- Backbone of a brush head 1.2 m wide: it carries a bearing plate at each end, and two arms hold it from behind.
- Datum: the robot's centre plane; x left.
- End plates: inner faces at x -583 and 563. Each screws to a 25 mm square block, 150 long, inside the beam, which an M5 from the rear holds at x -488 and 468.
- Arms: M6 from the rear at x ±308 and ±329, into 25 mm blocks inside.
- Hood on top: M5 at x -523, -448, 428 and 503. Splash guard below: 4.2 tapping screws at x ±80, ±235 and ±390.
- Room: 34 mm in height, between sensors and hood.
- Load: the head weighs 105 N; a drop from full lift multiplies that by about seven.
- Yearly need: 300, for outdoor use.

Stock square tube does this job: 30 x 30 x 2 in 6061-T6, sawn to 1,146, drilled in a jig and powder coated. Its inside of 26 takes the 25 mm blocks with 1 mm of play, and its height fits the room.

The worst section is at an outer arm screw. With half the head's weight at the very end, 53 N x 254 mm = 13 N m. The tube's section modulus is 1,960 mm³, so it sees 7 MPa, and about 50 in a drop. With the bending between the arms, the end sags by about 0.7 mm, which a brush doesn't notice.

All holes go through one wall only. The screws clamp that wall against a block, so they can't crush the tube. The arms' holes lie at mid-height of the rear wall, where vertical bending is least. The guard is light, so its six screws cut their own thread in 3.3 mm holes and need no blocks.

CAD program (CadQuery, mm):

```python
"""Beam."""

import cadquery as cq

SIDES = (1, -1)  # left, right
ARM_SCREW_X = (308, 329)
BEAM, BEAM_WALL, BEAM_X, BEAM_REAR, BEAM_TOP = 30, 2, (-583, 563), -450, 122.5
BEAM_Y, BEAM_Z = BEAM_REAR - BEAM / 2, BEAM_TOP - BEAM / 2
INSERT = 25
INSERT_FIX = 95
INSERT_Y, INSERT_Z = BEAM_REAR - BEAM_WALL - INSERT / 2, BEAM_TOP - BEAM_WALL - INSERT / 2
HOOD_SCREWS_IN = (60, 135)  # from each end of the beam
HOOD_SCREW_X = [end + way * a for end, way in zip(BEAM_X, (1, -1)) for a in HOOD_SCREWS_IN]
SHROUD_SCREWS = [(s * x, BEAM_Y) for s in SIDES for x in (80, 235, 390)]  # clear of the blocks inside the beam
CLEAR = {3: 3.4, 4: 4.5, 5: 5.5, 6: 6.6, 8: 9}

INSERT_FIX_X = [end + way * INSERT_FIX for end, way in zip(BEAM_X, (1, -1))]

top = cq.Workplane("XY", origin=(0, 0, BEAM / 2))
front = cq.Workplane("XZ", origin=(0, BEAM / 2, 0))
bottom = cq.Workplane("XY", origin=(0, 0, -BEAM / 2))

hood_holes = (
    top.pushPoints([(x, INSERT_Y - BEAM_Y) for x in HOOD_SCREW_X])
    .circle(CLEAR[5] / 2)
    .extrude(-BEAM_WALL)
)
insert_holes = (
    front.pushPoints([(x, INSERT_Z - BEAM_Z) for x in INSERT_FIX_X])
    .circle(CLEAR[5] / 2)
    .extrude(BEAM_WALL)
)
arm_holes = (
    front.pushPoints([(s * x, 0) for s in SIDES for x in ARM_SCREW_X])
    .circle(CLEAR[6] / 2)
    .extrude(BEAM_WALL)
)
shroud_holes = (
    bottom.pushPoints([(x, y - BEAM_Y) for x, y in SHROUD_SCREWS])
    .circle(3.3 / 2)  # for tapping screws 4.2
    .extrude(BEAM_WALL)
)

beam = (
    cq.Workplane("YZ", origin=(BEAM_X[0], 0, 0))
    .rect(BEAM, BEAM)
    .rect(BEAM - 2 * BEAM_WALL, BEAM - 2 * BEAM_WALL)
    .extrude(BEAM_X[1] - BEAM_X[0])
    .cut(hood_holes)
    .cut(insert_holes)
    .cut(arm_holes)
    .cut(shroud_holes)
)

result = beam
```
